Between each motor of a small drone and its arm goes a pad, so that the motor can be changed from above. There are four per aircraft, 480 a year.

Datum: the motor's axis, x pointing outwards along the arm. The arm's top is flat, 20 mm wide, and ends at x = 28. It has M3 threads at x = ±23.5, for screws with 7 mm washers.

The motor's base is 27.5 mm across. It has four M3 threads, two on a 16 mm circle at 45° and 225°, two on a 19 mm circle at 135° and 315°. A screw may enter them by 3 mm at most. They can only be reached from below. At the axis, the shaft's end and its 4.4 mm retaining clip turn just above the seat and must not rub.

The base reaches 90 °C. Thrust is 6 N and torque up to 0.1 N m.

Heat under clamped screws rules out most printed plastics, which would creep or soften at 90 °C. Phenolic laminate does neither, and at these loads a 3 mm sheet is ample. It is routed with its underside up, so outline, holes and countersinks all come from one side.

The motor screws' heads must lie flush, because the pad sits flat on the arm. The countersinks are 6.8 mm wide and 1.7 mm deep, which leaves 1.3 mm of straight hole. An M3 x 6 screw then enters the motor by exactly the 3 mm allowed.

A 29 mm disc backs the whole motor base, and a strip 16 mm wide carries the two arm screws. At x = ±23.5 their washers lie 6 mm outside the motor, so a key reaches them. The outer end stops at x = 28, level with the arm, and the inner one at x = -36. A 6 mm hole at the axis leaves room under the shaft and its clip.

CAD program (build123d, mm):

```python
"""Motor pad."""

import math
from build123d import *

SIDES = (-1, 1)
CLEAR_M3 = 3.4
PAD_T, PAD_W, PAD_D, PAD_IN, PAD_OUT, PAD_R = 3, 16, 29, 36, 28, 2
PAD_BOLT = 23.5
PAD_OPENING = 6  # under the shaft's clip
SINK_D = 6.8  # ISO 10642 M3
MOTOR_CROSS = [(45, 16), (135, 19), (225, 16), (315, 19)]


def polar(r, angle):
    return r * math.cos(math.radians(angle)), r * math.sin(math.radians(angle))


MOTOR_HOLES = [polar(d / 2, a) for a, d in MOTOR_CROSS]

with BuildPart() as pad:
    with BuildSketch() as plan:
        with Locations(((PAD_OUT - PAD_IN) / 2, 0)):
            Rectangle(PAD_IN + PAD_OUT, PAD_W)
        Circle(PAD_D / 2)
        fillet([v for v in plan.vertices() if abs(v.Y) > 1], PAD_R)
    extrude(amount=PAD_T)
    Hole(PAD_OPENING / 2)
    with Locations(*[(s * PAD_BOLT, 0) for s in SIDES]):
        Hole(CLEAR_M3 / 2)
    with Locations(*[Location((x, y, 0), (180, 0, 0)) for x, y in MOTOR_HOLES]):
        CounterSinkHole(CLEAR_M3 / 2, SINK_D / 2, counter_sink_angle=90)

result = pad.part
```
